One insulating shaft turns 40° to work all three poles of a 12 kV SF6 switch. Design its long middle member.

Measure from the floor of the metal socket at the front. The member starts at 1 mm and is set in resin; the socket is 42 mm square at its foot and 32 mm deep. A round pilot of 23.8 mm stands 9 mm up from the floor. At the rear, a bearing plug has its shoulder at 577.5 mm and a 23.8 mm square shank, 25 mm long.

Levers with 40.2 mm square openings, corners R3, slide on from one end. They sit in pairs centred at 68.5, 293.5 and 518.5 mm, and a spacer at each centre needs a hole for a 5 mm snap rivet.

Buffers stop the throw, 13 J in 4.5 mm at a radius of 140 mm: up to 13 / 0.0045 x 0.14 = 400 N m on average. The gas holds arc by-products, at -40 to 50 °C. We build 800 switches a year.

The poles must stay insulated from each other while one member turns them all, so it is glass-reinforced plastic. Every lever slides on from the end, which calls for one constant section: a pultruded square tube, sawn to 576.5 mm.

The square turns the levers without keys. At 40 mm outside, with 3 mm corners, it has 0.1 mm of room per side in their openings. The 24 mm square inside fits the front pilot and the rear plug equally closely.

That leaves a wall of 8 mm. If the whole 400 N m passes through it, the mean shear is 400,000 / (2 x 32² x 8) = 24 MPa, which is still to be tested with the shock of the stop.

Three 5.1 mm holes for the spacers' rivets go through one wall only, at 67.5, 292.5 and 517.5 mm from the front end. Epoxy paint seals the surface and the cut glass fibres against arc by-products. The 40 and 24 mm are sizes over the paint: with a coat of 0.05 mm, the bare tube must measure 39.9 mm outside and 24.1 mm inside.

The model, in FreeCAD:

```python
"""Drive tube.

z runs forward from the tube's rear end, which lies 577.5 mm behind the socket's floor.
Places named ..._Y are measured back from the tank's front rim, 164.5 mm ahead of that floor.
"""

import FreeCAD as App
import Part
from FreeCAD import Vector

ROOT_R = 0.5  # fillet on the metal shaft ahead of the tube; it counts in COUPLING_Y
PHASE_PITCH, FIRST_PHASE = 225, 233
PHASE_Y = [FIRST_PHASE + k * PHASE_PITCH for k in range(3)]
TUBE_W = 40
TUBE_WALL = 8
TUBE_R = 3
TUBE_END_Y = 742
PUSH_RIVET_D = 5
REAR_SIDE_Y = 131
COUPLING_T = 8
POTTING = 1
SHAFT_COLLAR_L = 8
COUPLING_Y = REAR_SIDE_Y + 9 + ROOT_R + SHAFT_COLLAR_L + COUPLING_T
TUBE_Y = COUPLING_Y + COUPLING_T + POTTING
ALONG_Y = Vector(0, 1, 0)

length = TUBE_END_Y - TUBE_Y
bore_w = TUBE_W - 2 * TUBE_WALL

tube = Part.makeBox(TUBE_W, TUBE_W, length, Vector(-TUBE_W / 2, -TUBE_W / 2, 0))
corners = [e for e in tube.Edges if abs(e.CenterOfMass.z - length / 2) < 0.01]
tube = tube.makeFillet(TUBE_R, corners)
tube = tube.cut(Part.makeBox(bore_w, bore_w, length, Vector(-bore_w / 2, -bore_w / 2, 0)))

# rivet holes, through the +y wall only
for y in PHASE_Y:
    start = Vector(0, TUBE_W / 2 - 3 * TUBE_WALL / 2, TUBE_END_Y - y)
    tube = tube.cut(Part.makeCylinder((PUSH_RIVET_D + 0.1) / 2, 3 * TUBE_WALL, start, ALONG_Y))

result = tube
Part.show(result)
```
